Each of two radiator plates on a spacecraft stands off its side panel, with a soft blanket between them that must not be squeezed.
- Hold the plate's back 23 mm from the panel's skin at each of its four screws.
- The screws are M5 and pass through into the frame; tightening may put 3 kN on each stand-off.
- The panel's skin is 0.5 mm thick, over a solid filling.
- The blanket and its foam strip have holes of 22 mm at these places.
- One plate with its heat pipe weighs about 3.6 kg; transport gives 2.5 g.
- Eight a year.

A plain tube over each screw does all of this: the screw clamps, the tube sets the distance. It is sawn to 23 mm from 6061-T6 tube and tumbled, since a burr would dent the thin skin and tilt the plate.

The outside is 20 mm, which passes the blanket's 22 mm hole with 1 mm all round. The bore is 6 mm, so the tube slides over an M5 screw but can't wander far. That leaves an end face of π/4 × (20² − 6²) = 286 mm², and 3 kN presses on the skin with only 10 MPa.

Sideways load is small: 3.6 × 2.5 × 9.81 = 88 N, shared by four tubes and held by friction under the screws. The tube therefore needs no spigot, flange or thread, and either end can face the panel.

The model, in CadQuery:

```python
"""Radiator spacer. Stands the radiator off its blanket."""

import cadquery as cq

APOTHEM = 570
RADIATOR_IN = 593
RADIATOR_POST_D = 20

bore = 6
outside = RADIATOR_POST_D
height = RADIATOR_IN - APOTHEM

result = cq.Workplane("XY").circle(outside / 2).circle(bore / 2).extrude(height)
```
